- A non-return flap inside the debris basket of a pool vacuum: flow lifts it, and it falls shut when the pump stops.
- Datum: the line of its three fixing points, y = 0, at x = 0 and ±60 mm.
- Each point has a 5.4 mm spigot, 1.7 mm high, and a screw. A steel strip 9 mm wide, centred on the line, clamps the flap down to the spigots.
- The opening to close is 144 × 29 mm, from y = 7.4 to 36.6, in a flat rim about 2 mm wide, level with the clamping face.
- At 4 m³/h or more it must open about as far as the 3,500 mm² inlet below.
- Lifted out, the basket holds 0.5 kg of wet debris spread over 206 × 75 mm.
- Chlorinated water to 35 °C, and sun.
- 30,000 a year.

A flat sheet that bends beside its clamp needs no hinge that sand could jam. Silicone stays supple in chlorine and sun, and a steel-rule die cuts the outline and holes from sheet in one stroke.

The flap is 150 × 45.5 mm. It laps the opening by 2.9 mm at the sides and the far edge.

Thickness is the real choice. The wet debris presses with 4.9 N/(206 × 75 mm) = 0.3 kPa, and a 2 mm sheet sags about 2 mm over the 29 mm span. At 1 mm it would sag eight times as far and drop through. The 2 mm sheet also gives the clamp 0.3 mm of squeeze over the 1.7 mm spigots.

Bent up by 50°, its edge clears the opening by about 26 mm. Far edge and sides then pass some 4,500 mm², more than the inlet. The holes are 5.7 mm, loose on the spigots, and the corners are rounded to 4 mm.

CAD program (build123d, mm):

```python
"""Inlet flap."""

import math
from build123d import *

INLET_Y = 94
INLET_W = 140
INLET_D = 25
STRIP_PITCH = 60
INLET_FLAP_T = 2
SPIGOT_D = 5.4
FLAP_SCREW_Y = 72


def outline(corners):
    """A flat face on XY through corners (x, y) or (x, y, radius)."""
    points, edges, ends = [Vector(*c[:2]) for c in corners], [], []
    for k, (corner, p) in enumerate(zip(corners, points)):
        a, b = (points[k - 1] - p).normalized(), (points[(k + 1) % len(points)] - p).normalized()
        radius, half = corner[2] if len(corner) > 2 else 0, math.radians(a.get_angle(b)) / 2
        reach = radius / math.tan(half)
        ends.append((p + a * reach, p + (a + b).normalized() * (radius / math.sin(half) - radius), p + b * reach))
    for k, (start, middle, end) in enumerate(ends):
        if (start - ends[k - 1][2]).length > 1e-6:
            edges.append(Edge.make_line(ends[k - 1][2], start))
        if (start - end).length > 1e-6:
            edges.append(Edge.make_three_point_arc(start, middle, end))
    face = Face(Wire(edges))
    return face if face.normal_at().Z > 0 else -face


def oblong(x0, x1, y0, y1, r=0):
    return outline([(x0, y0, r), (x1, y0, r), (x1, y1, r), (x0, y1, r)])


def prism(face, z0, z1, draft=0):
    """The face at z0, drawn to z1 and narrowing by the draft on its way."""
    face = (face if z1 > z0 else -face).moved(Pos(0, 0, z0))
    way = Vector(0, 0, z1 - z0)
    return Solid.extrude_taper(face, way, draft) if draft else Solid.extrude(face, way)


def block(x0, x1, y0, y1, z0, z1, r=0, draft=0):
    return prism(oblong(min(x0, x1), max(x0, x1), min(y0, y1), max(y0, y1), r), z0, z1, draft)


def pierced_sheet(x0, x1, y0, y1, thickness, xs, hole, r):
    """A rounded rectangle with a row of screw holes along y = 0."""
    with BuildPart() as sheet:
        add(block(x0, x1, y0, y1, 0, thickness, r))
        with Locations(*((x, 0) for x in xs)):
            Hole(hole / 2)
    return sheet.part


STRIP_HOLES = (-STRIP_PITCH, 0, STRIP_PITCH)
INLET_FLAP = (-INLET_W / 2 - 5, INLET_W / 2 + 5, -6, INLET_Y + INLET_D / 2 + 5 - FLAP_SCREW_Y, INLET_FLAP_T, STRIP_HOLES, SPIGOT_D + 0.3, 4)

result = pierced_sheet(*INLET_FLAP)
```
